One rectifier in a power supply loses 5.5 W and needs a heat sink that also holds it upright. Take the board's top as z = 0 and the rectifier's mounting face as x = 0, with the package on the +x side; y runs along the board from the package's middle, in mm.
- Rectifier: insulated TO-220, M3 screw at z 16, top at z 19.3. Its outer leads enter the board at x 2.7 and need creepage to the metal.
- Board, 1.6 thick: M3 × 8 screws come up from below at x −3.5, y −7 and +7.
- Room: x down to −20, z up to 32, y from −13 to +14, between transformer pins and the fan.
- Air: 45 °C, blown along y, about 25 W/m²K at the surfaces.
- The mounting face should stay below 110 °C.
- 60,000 a year.

Air along y suits a comb of constant section, so the part is sawn from extruded 6063-T6 aluminium, 22 mm long, then drilled and tapped. A 6 mm spine carries the rectifier. Behind it stand eight fins, 1 mm thick and 12 deep, with gaps of 3.1 mm, a quarter of their depth, which extrudes well.

Those fins alone have 8 × 2 × 12 × 22 = 4200 mm² of surface. At 25 W/m²K, 5.5 W warms them by 52 K, to 97 °C. Three shorter fins above the package use the free space there and add some margin.

The M3 hole for the rectifier comes out between two fins. Two blind holes, 8 mm deep, take the board screws, of which 6.4 mm reaches into the metal. The bottom corner near the leads is cut back by 1.2 × 2 mm for creepage.

The model, in CadQuery:

```python
"""Short heat sink."""

import cadquery as cq

SPINE, FIN_T, FIN_L, FIN_PITCH, FINS = 6, 1, 12, 4.1, 8
TOP_FINS, TOP_FIN_L = 3, 7  # over the semiconductors
CLAMP_Z, FOOT_X, FOOT_DEPTH, FOOT_RELIEF = 16, -3.5, 8, (1.2, 2)  # the relief gives creepage to the leads
SHORT_SINK_L = 22
SHORT_SINK_FEET = (-7, 7)


def sink_body(length):
    heights = [CLAMP_Z + FIN_PITCH * (k - (FINS - 1) / 2) for k in range(FINS)]
    top = heights[-1] + FIN_T / 2
    relief_x, relief_z = FOOT_RELIEF
    spine = (
        cq.Workplane("XZ")
        .moveTo(-SPINE, 0)
        .lineTo(-relief_x, 0)
        .lineTo(-relief_x, relief_z)
        .lineTo(0, relief_z)
        .lineTo(0, top)
        .lineTo(-SPINE, top)
        .close()
        .extrude(length / 2, both=True)
    )
    fins = (
        cq.Workplane("XZ")
        .pushPoints([(-SPINE - FIN_L / 2, z) for z in heights])
        .rect(FIN_L, FIN_T)
        .extrude(length / 2, both=True)
    )
    top_fins = (
        cq.Workplane("XZ")
        .pushPoints([(TOP_FIN_L / 2, z) for z in heights[-TOP_FINS:]])
        .rect(TOP_FIN_L, FIN_T)
        .extrude(length / 2, both=True)
    )
    return spine.union(fins).union(top_fins).edges("|Y").fillet(0.4)


length = SHORT_SINK_L
clamps = [0]
feet = SHORT_SINK_FEET

clamp_holes = (
    cq.Workplane("YZ")
    .pushPoints([(y, CLAMP_Z) for y in clamps])
    .circle(3 / 2)
    .extrude(-(SPINE + 1))
)
foot_holes = (
    cq.Workplane("XY")
    .pushPoints([(FOOT_X, y) for y in feet])
    .circle(3 / 2)
    .extrude(FOOT_DEPTH)
)

result = sink_body(length).cut(clamp_holes).cut(foot_holes)
```
